- Hangs a square mast under the inner ring of a slewing bearing, in a blasting hall.
- Datum: the bearing's axis and the ring's underside.
- Ring: bore 350, with twelve M12 screws on a 380 circle, the first at 0°. They come down through it and reach 15 mm below the datum. The flange must centre the mast in the bore.
- Mast: tube 250 square, corner radius 18, wall 6, passing right through, from 404 mm below the datum to 1,956 mm above it; welded.
- Cables pass down beside the tube: an M40 x 1.5 gland at (-154, 0), and M16 x 1.5 glands at (140, -80) and (-140, 80).
- Stay within 440 diameter, so that the outer ring's screws can be reached from below.
- Load: 5.7 kN hanging, 3 kNm of bending, 2.4 kNm of peak slewing torque.
- The boring head stops at about 100 mm; larger fits are circle-milled.
- 12 a year.

Slewing governs the screws. Friction under the ring must carry 2,400 Nm / (12 × 0.19 m) = 1.05 kN at each, which takes 7.0 kN of clamping at a coefficient of 0.15. Bending adds 4 × 3,000 Nm / (12 × 0.38 m) = 2.6 kN on the worst one, and the weight 0.5 kN. The sum, 10.1 kN, is light work for M12, which clamps with about 40 kN in class 8.8. The flange is 16 mm thick at the screws, so it uses all 15 mm of their reach and needs no nuts under the mast.

It is laser-cut from S355, then faced, spigoted and tapped as a loose plate, and only then welded to the tube. Afterwards no mill could reach the face, because the tube stands 1,956 mm above it. The weld can pull a finished face out of square with the mast, so the flange is screwed by its twelve threads to a thick, flat ring while it is welded, in short runs on opposite sides. Once it is cold and off that ring, the face is checked for flatness, and for square with the mast.

A spigot 4 mm high enters the ring's bore. At 350 mm it is circle-milled, so it has 0.12 mm of play. The square opening is 250.4, cut to the tube as measured.

The outside is 420 mm, which leaves 14 mm of steel beyond the threads. Two 6.6 mm holes at (0, ±150) drain the flange, and hold it on the mill.

The part in FreeCAD (millimetres):

```python
"""Mast flange. z = 0 is its underside; the ring's underside, the datum, lies at z = 16, and the spigot rises above it."""

import math
import FreeCAD as App
import Part
from FreeCAD import Vector


def ring(pcd, count):
    """Spots on a pitch circle."""
    turns = [math.radians(360 * k / count) for k in range(count)]
    return [(pcd / 2 * math.cos(a), pcd / 2 * math.sin(a)) for a in turns]


CLEAR = {6: 6.6}  # ISO 273 medium
CIRCLED = 0.12  # play of a seat too large for the boring head


class SLEW:
    bore = 350
    inner_pcd = 380
    bolts = 12


class OUTER:
    side = 250
    r = 18


class FLANGE:
    d = 420
    t = 16
    spigot = 4
    play = 0.4
    conduit = (-154, 0)
    gland = 40
    lead = (140, -80)
    drain = (0, 150)


def disc(d, z0, z1, at=(0, 0)):
    return Part.makeCylinder(d / 2, z1 - z0, Vector(at[0], at[1], z0))


def holes(d, z0, z1, spots):
    return [disc(d, z0, z1, spot) for spot in spots]


def opposite(x, y):
    return [(x, y), (-x, -y)]


height = FLANGE.t + FLANGE.spigot
part = disc(FLANGE.d, 0, FLANGE.t)
part = part.fuse(disc(SLEW.bore - CIRCLED, FLANGE.t, height)).removeSplitter()

side = OUTER.side + FLANGE.play  # cut to the tube as measured
opening = Part.makeBox(side, side, height, Vector(-side / 2, -side / 2, 0))
opening = opening.makeFillet(OUTER.r, [e for e in opening.Edges if e.BoundBox.ZLength > height / 2])

cuts = [opening]
cuts += holes(12, 0, height, ring(SLEW.inner_pcd, SLEW.bolts))
cuts += holes(FLANGE.gland, 0, height, [FLANGE.conduit])  # M40 x 1.5
cuts += holes(16, 0, height, opposite(*FLANGE.lead))  # M16 x 1.5
cuts += holes(CLEAR[6], 0, height, opposite(*FLANGE.drain))  # drains, which also hold it on the mill

result = part.cut(cuts)
Part.show(result)
```
